In a worn lifting aid, this part sits behind the hip belt and lets the back frame swing sideways. Datum: the belt's centre, seen from behind, x across and z up.

- Four M5 screws hold it on 12 mm spacers at x ±50, z 28 and z −35.
- The frame pivots on an 8 mm shoulder screw at x 0, z 35, in a polymer bush of 10 mm outside diameter and 5 mm length.
- A second 8 mm shoulder screw lies 64 mm below the pivot and swings with the frame. The swing is free for 30° each way and must stop there.
- Thrust washers of 18 mm run on both faces at both screws. The screws leave 5.5 mm between these washers, of which 0.5 mm is end play.
- Loads square to the face: 1,160 N at the pivot and 615 N the other way at the lower screw. The pivot also takes 400 N downward. At the stop, 690 N sideways on the lower screw.
- Indoor use, with sweat. Low mass matters, as it is worn.
- 200 a year.

Every interface lies in one plane, so a flat plate does the whole job. It is laser-cut from 5 mm 6061-T6, which suits the bush and the screws. The pivot hole is cut 1 mm small, drilled out and reamed to 10 mm, because a bush needs a better seat than a laser leaves. Anodising resists sweat.

An arc slot of 64 mm radius guides the lower screw, and its ends are the stops, so no further piece is needed. The slot is 8.6 mm wide for an 8 mm shoulder. Below it, 12.7 mm of plate remain.

A window between pivot and slot saves about 82 × 21 × 5 mm of metal, or 23 g. Its upper edge dips in the middle, so that some 25 mm stay solid under the pivot hole, where bending is worst. I estimate that the rim just reaches the yield of 240 MPa, with some 170 MPa in the section round it, so it needs a load test.

CAD program (FreeCAD, mm):

```python
"""Lumbosacral plate, drawn flat: the brief's z runs along y here, and the thickness along z."""

import FreeCAD as App
import Part
from FreeCAD import Vector
from math import cos, degrees, radians, sin, tan

LUMBAR_PLATE = 5
M5_CLEAR = 5.5
SLEEVE_NUT = 7
LUMBAR_OUTLINE = [(58, -46, 8), (58, -18, 20), (50, 0, 20), (60, 35, 8), (16, 49, 16)]  # half of it
LUMBAR_WINDOW = [(0, -17, 40), (41, -7, 6), (41, 14, 6), (0, 4, 20)]  # half of it
BELT_SCREWS = [(50, 28), (50, -35)]  # on each side
PIVOT_Z, GUIDE_RADIUS, SWING = 35, 64, 30
SHOULDER_PIN = 8
GUIDE_SLOT = 8.6
PIVOT_BUSH = 10


def disc(u, v, diameter):
    return Part.Face(Part.Wire(Part.makeCircle(diameter / 2, Vector(u, v, 0))))


def rounded(corners, holes=(), hole=SLEEVE_NUT + 0.4):
    """A pattern from its corners (u, v, radius), with round holes."""
    points = [Vector(u, v, 0) for u, v, _ in corners]
    arcs = []
    for i, (_, _, radius) in enumerate(corners):
        corner = points[i]
        back = (points[i - 1] - corner).normalize()
        ahead = (points[(i + 1) % len(points)] - corner).normalize()
        inward = (back + ahead).normalize()
        half = back.getAngle(ahead) / 2
        setback = radius / tan(half)
        start = corner + back * setback
        middle = corner + inward * (radius / sin(half) - radius)
        end = corner + ahead * setback
        arcs.append((start, middle, end))
    edges = []
    for i, (start, middle, end) in enumerate(arcs):
        edges.append(Part.Arc(start, middle, end).toShape())
        edges.append(Part.LineSegment(end, arcs[(i + 1) % len(arcs)][0]).toShape())
    pattern = Part.Face(Part.Wire(edges))
    if holes:
        pattern = pattern.cut([disc(u, v, hole) for u, v in holes])
    return pattern


def both_halves(half, middle=0):
    """The corners of a symmetric outline, from those of its half."""
    return [(middle + u, *rest) for u, *rest in half] + [(middle - u, *rest) for u, *rest in half[::-1]]


def guide_way():
    """The arc that the guide screw runs in; the slot's ends stop the side bend."""
    half = SWING - degrees((GUIDE_SLOT - SHOULDER_PIN) / 2 / GUIDE_RADIUS)
    start, end = 270 - half, 270 + half
    up = Vector(0, 0, 1)
    pivot = Vector(0, PIVOT_Z, 0)
    first, last = [
        pivot + Vector(cos(radians(angle)), sin(radians(angle)), 0) * GUIDE_RADIUS for angle in (start, end)
    ]
    return Part.Face(Part.Wire([
        Part.makeCircle(GUIDE_RADIUS + GUIDE_SLOT / 2, pivot, up, start, end),
        Part.makeCircle(GUIDE_SLOT / 2, last, up, end, end + 180),
        Part.makeCircle(GUIDE_RADIUS - GUIDE_SLOT / 2, pivot, up, start, end),
        Part.makeCircle(GUIDE_SLOT / 2, first, up, start - 180, start),
    ]))


def lumbosacral_blank(pivot=PIVOT_BUSH):
    blank = rounded(both_halves(LUMBAR_OUTLINE), both_halves(BELT_SCREWS), M5_CLEAR)
    return blank.cut([
        disc(0, PIVOT_Z, pivot),
        guide_way(),
        rounded(list(dict.fromkeys(both_halves(LUMBAR_WINDOW)))),
    ])


plate = lumbosacral_blank().extrude(Vector(0, 0, LUMBAR_PLATE))

result = plate
Part.show(result)
```
